Behind a clear visor, each eye of a toy puppy should read as a ring of separate points of light, open toward the nose. This part makes that picture from the lamps behind it, and looks dark elsewhere.

Datum: the eye's own axis, pointing out of the face. The seat in the head is a cone, 17.5 mm across at its mouth, whose side leans 39.5 degrees from the axis and narrows inward. On the side away from the nose it has a flat, 8.2 mm from the axis. A pocket beside the flat leaves room for a small burr. The visor lies over the mouth, curved at a radius of about 26 mm across and 33 up and down, and holds the part down.

The same part should fit the left and the right eye, so 400,000 are needed a year for 200,000 toys. It carries no load but its own in a fall.

Light must pass only through the dots, so the mask is black ABS, injection moulded, 1.1 mm thick. It is curved like the visor, but at 31 mm up and down. The visor then lies within 0.3 mm over all of it, so it needs no other fixing.

Sixteen through holes of 1.7 mm form the ring. They stand 2.45 mm apart in rows at 2.25, and the thinnest web between two of them is 0.55 mm. Fourteen blind dimples, about 0.23 mm deep at their middle, carry the pattern on where no light should show.

The right eye's mask is the left one turned by half a turn, so the pattern is alike above and below. The cone centres the mask, and its flat stops it turning. The flat is also where the gate goes, since its burr then falls in the seat's pocket. Pins in the mould form the holes along the eye's axis, so no slides are needed.

CAD program (CadQuery, mm):

```python
"""Eye mask."""

import math
import cadquery as cq

SKULL_R = 26.5
EYE_D = 17.4
EYE_SEAT = 39.5
MASK_T = 1.15
MASK_FLAT = 0.5
DOT_D, DOT_PITCH, DOT_ROW, DIMPLE, EYE_CURVE = 1.7, 2.45, 2.25, 0.25, (25.6, 31)
DOT_ROWS = ("oooo", "o..oo", ".....o", ".....o", "o..oo", "oooo")  # from the bridge outward; o is open and lit


def sin(angle):
    return math.sin(math.radians(angle))


def cos(angle):
    return math.cos(math.radians(angle))


def eye_seat():
    """The cone in which an eye mask sits, about the eye's own axis; a flat on its outer side takes the gate and clocks the mask"""
    rim = -(EYE_D / 2) ** 2 / (2 * SKULL_R)
    slope = math.tan(math.radians(EYE_SEAT))
    r = EYE_D / 2 - 3 * slope
    cone = cq.Solid.makeCone(r, r + 5.5 * slope, 5.5, cq.Vector(0, 0, rim - 3))
    beyond_flat = cq.Workplane("XY", origin=(0, EYE_D / 2 - MASK_FLAT, 0)).box(30, 10, 20, centered=(True, False, True))
    return cq.Workplane(obj=cone).cut(beyond_flat)


def eye_dots():
    """The dots of an eye as (down, outward, lit): a ring that is broken toward the bridge."""
    return [((row - (len(DOT_ROWS) - 1) / 2) * DOT_ROW, (k - (len(dots) - 1) / 2) * DOT_PITCH, dot == "o") for row, dots in enumerate(DOT_ROWS) for k, dot in enumerate(dots)]


def dimple_floor(down, side):
    return -DIMPLE - side ** 2 / (2 * EYE_CURVE[0]) - down ** 2 / (2 * EYE_CURVE[1])


def under_eye(depth):
    """What lies below an eye's surface, about the eye's own axis; it is alike above and below, so that one mask serves both eyes."""
    level, upright = EYE_CURVE
    x = (upright - depth) * sin(40)
    y = (upright - depth) * cos(40) - upright + level
    return (
        cq.Workplane("XY", origin=(0, 0, -level))
        .moveTo(x, y)
        .threePointArc((0, level - depth), (-x, y))
        .lineTo(-x, 0)
        .lineTo(x, 0)
        .close()
        .revolve(180, (0, 0, 0), (1, 0, 0))
    )


holes = (
    cq.Workplane("XY")
    .pushPoints([(down, side) for down, side, lit in eye_dots() if lit])
    .cylinder(8, DOT_D / 2)
)
dimples = (
    cq.Workplane("XY")
    .pushPoints([(down, side, dimple_floor(down, side)) for down, side, lit in eye_dots() if not lit])
    .cylinder(2, DOT_D / 2 - 0.1, centered=(True, True, False))
)

mask = (
    eye_seat()
    .intersect(under_eye(0.02))
    .cut(under_eye(MASK_T))
    .cut(holes)
    .cut(dimples)
)

result = mask
```
